The back of a hand-held control head needs a closing plate that stands up to knocks. It lies in a plastic frame whose face has a step. z is up from the head's underside, x outward from its middle.

- Frame recess: 102.8 mm wide, from z = 5.6 to 100.4, and 2 mm deep.
- The outer face is to lie at x = 52 up to z = 36, then slope out to x = 67 at z = 56, and go on straight.
- Four M4 screws, at 45 mm to either side, at z = 12 and z = 94. They pull the plate against the frame.
- The surface is painted grey and often wiped.
- 150 a year.

The recess is 2 mm deep, so 2 mm sheet lies flush and no edge catches a sleeve. 5052-H32 bends without cracking and is stiff enough over a span of 90 mm between screws.

The plate is 102 × 94 mm, which leaves 0.4 mm all round for paint and for spread in the moulded frame. The step of 15 mm over a height of 20 mm needs two opposite bends of 37°. They lie 25 mm apart, which is room enough for a normal press-brake die. The inside radius is 3 mm, one and a half times the thickness. The step also stiffens the plate across its width.

The outline and four 4.5 mm holes are laser-cut flat, before bending. The holes lie 6 mm from the plate's upper and lower edges, well away from the bends, so they stay round.

The part in FreeCAD (millimetres):

```python
"""Rear panel."""

import math
import FreeCAD as App
import Part
from FreeCAD import Vector

HANDLE_H = 106
HANDLE_HIGH, HANDLE_LOW, STEP_FROM, STEP_TO = 67, 52, 36, 56  # half the length above and below the step
PANEL_T, PANEL_W, PANEL_H, PANEL_BEND = 2, 102, 94, 3
PANEL_SCREWS = [(y, z) for y in (-45, 45) for z in (12, HANDLE_H - 12)]
CLEAR = {3: 3.4, 4: 4.5, 5: 5.5, 6: 6.6, 8: 9, 12: 13.5}  # clearance holes
X = Vector(1, 0, 0)


def outline(points, y=0):
    """A face across the y axis through corners (x, z); a third number rounds the corner."""
    corners = [Vector(p[0], y, p[1]) for p in points]
    bends = []
    for k, p in enumerate(corners):
        if len(points[k]) < 3:
            bends.append([p])
            continue
        r = points[k][2]
        before = (corners[k - 1] - p).normalize()
        after = (corners[(k + 1) % len(corners)] - p).normalize()
        half = before.getAngle(after) / 2
        start = p + before * (r / math.tan(half))
        middle = p + (before + after).normalize() * (r / math.sin(half) - r)
        end = p + after * (r / math.tan(half))
        bends.append([start, middle, end])
    edges = []
    for k, bend in enumerate(bends):
        edges.append(Part.LineSegment(bends[k - 1][-1], bend[0]).toShape())
        if len(bend) == 3:
            edges.append(Part.Arc(*bend).toShape())
    return Part.Face(Part.Wire(edges))


PANEL_LOW, PANEL_HIGH = (HANDLE_H - PANEL_H) / 2, (HANDLE_H + PANEL_H) / 2
PANEL_TURN = math.atan2(HANDLE_HIGH - HANDLE_LOW, STEP_TO - STEP_FROM)
PANEL_RISE = PANEL_T * math.tan(PANEL_TURN / 2)  # the bends sit higher on the inner face
PANEL_SECTION = [
    (HANDLE_LOW, PANEL_LOW),
    (HANDLE_LOW, STEP_FROM, PANEL_BEND),
    (HANDLE_HIGH, STEP_TO, PANEL_BEND + PANEL_T),
    (HANDLE_HIGH, PANEL_HIGH),
    (HANDLE_HIGH - PANEL_T, PANEL_HIGH),
    (HANDLE_HIGH - PANEL_T, STEP_TO + PANEL_RISE, PANEL_BEND),
    (HANDLE_LOW - PANEL_T, STEP_FROM + PANEL_RISE, PANEL_BEND + PANEL_T),
    (HANDLE_LOW - PANEL_T, PANEL_LOW),
]


def face_x(z):
    return HANDLE_HIGH if z > STEP_TO else HANDLE_LOW


panel = outline(PANEL_SECTION, -PANEL_W / 2).extrude(Vector(0, PANEL_W, 0))
panel = panel.cut([
    Part.makeCylinder(CLEAR[4] / 2, PANEL_T, Vector(face_x(z) - PANEL_T, y, z), X)
    for y, z in PANEL_SCREWS
])

result = panel
Part.show(result)
```
